- Guides a hand-pushed work fixture from the operator to the ram of a bench press, and passes the pressing force into the base.
- Datum: ram axis at the base's top face; x toward the operator, in mm.
- Base: flat steel with M4 threads on the centreline at x -39, 41 and 121. It ends at x 153.5; the column's face stands at x -50.
- Fixture: 83 long, its middle moving from x 0 to 103.5. It rests on the rail at height 6.5, in a groove 34 wide.
- Two acetal gibs on the fixture, 77 long, keep it down and in line. Their flanks lean at 76 degrees and stand 33.1 apart at the top, closing toward the base.
- The rail must stop the fixture at x 103.5, yet let it off forward with an ordinary key.
- Load: 2,493 N down at x 0. A connector 57 long, lying along x, may close 0.2 out of level at most.
- 250 strokes an hour, greased weekly; 500 rails a year.

The fixture needs a level seat under the ram and a straight way out to the operator. One dovetail bar does both: its top takes the thrust and its flanks hold the gibs.

- **Material and process:** C45, milled, ground and chromed. Both flanks are cut from one zero, so they run parallel. Top and foot are ground parallel, because any taper would show in the connector's height.
- **Section:** 33 wide at the top and 6.5 high, with flanks at 76 degrees. On 83 × 32 of contact, 2,493 N gives about 1 MPa.
- **Length, 199.5:** from x -47 to 152.5, so the fixture is carried over its whole length at both ends of its travel.
- **Fixing:** three M4 cap screws in counterbores 4.4 deep. The 4 mm heads lie 0.4 below the sliding face.
- **Front stop:** two M4 threads at x 148.5, 11 either side of the middle. The 7 mm heads of the screws in them meet the fixture's front at x 145. With the screws out, it slides off.

The model, in build123d:

```python
"""Rail."""

import math
from build123d import *

CLEAR = {3: 3.4, 4: 4.5, 5: 5.5, 6: 6.6, 8: 9}  # ISO 273 medium
COUNTERBORE = {4: (7.5, 4.4), 5: (9.5, 5.5), 6: (10.5, 6.5), 8: (14, 9)}  # diameter, depth
CAP_HEAD = {3: (5.5, 2.5), 4: (7, 3), 5: (8.5, 4), 6: (10, 5), 8: (13, 6)}  # ISO 4762: diameter, key
EDGE = 0.5  # edge break
RAIL_REAR, RAIL_FRONT, RAIL_W, RAIL_T, RAIL_CHAMFER = -47, 152.5, 33, 6.5, 1
DOVETAIL = 76  # flank angle
RAIL_SCREW_X = (-39, 41, 121)
FIXTURE_X = 103.5
FIXTURE_L = 83
FRONT_STOP_X, FRONT_STOP_Y = FIXTURE_X + FIXTURE_L / 2 + CAP_HEAD[4][0] / 2, 11
DOWN = (Align.CENTER, Align.CENTER, Align.MAX)


def drill(places, d, depth):
    """Flat-bottomed or through holes, against the z axis of each place."""
    with Locations(*places):
        Cylinder(d / 2, depth, align=DOWN, mode=Mode.SUBTRACT)


def counterbore(places, d, depth):
    with Locations(*places):
        CounterBoreHole(CLEAR[d] / 2, COUNTERBORE[d][0] / 2, COUNTERBORE[d][1], depth)


def undercut(depth):
    """How far a dovetail flank stands back at this depth under the rail's top."""
    return depth / math.tan(math.radians(DOVETAIL))


def rail_plan():
    with BuildSketch() as plan:
        with Locations(((RAIL_REAR + RAIL_FRONT) / 2, 0)):
            Rectangle(RAIL_FRONT - RAIL_REAR, RAIL_W)
        chamfer(plan.vertices().group_by(Axis.X)[-1], RAIL_CHAMFER)
    return plan.sketch


top, foot = RAIL_W / 2, RAIL_W / 2 - undercut(RAIL_T)
with BuildPart() as rail:
    with BuildSketch(Plane.YZ.offset(RAIL_REAR)):
        Polygon((-foot, 0), (foot, 0), (top, RAIL_T), (-top, RAIL_T), align=None)
        Trapezoid(RAIL_W + 2 * (RAIL_T - EDGE), RAIL_T, 45, align=(Align.CENTER, Align.MIN), mode=Mode.INTERSECT)  # breaks the top edges
    extrude(amount=RAIL_FRONT - RAIL_REAR)
    extrude(rail_plan(), RAIL_T, mode=Mode.INTERSECT)
    counterbore([(x, 0, RAIL_T) for x in RAIL_SCREW_X], 4, RAIL_T)
    drill([(FRONT_STOP_X, j * FRONT_STOP_Y, RAIL_T) for j in (-1, 1)], 4, RAIL_T)  # M4 through

result = rail.part
```
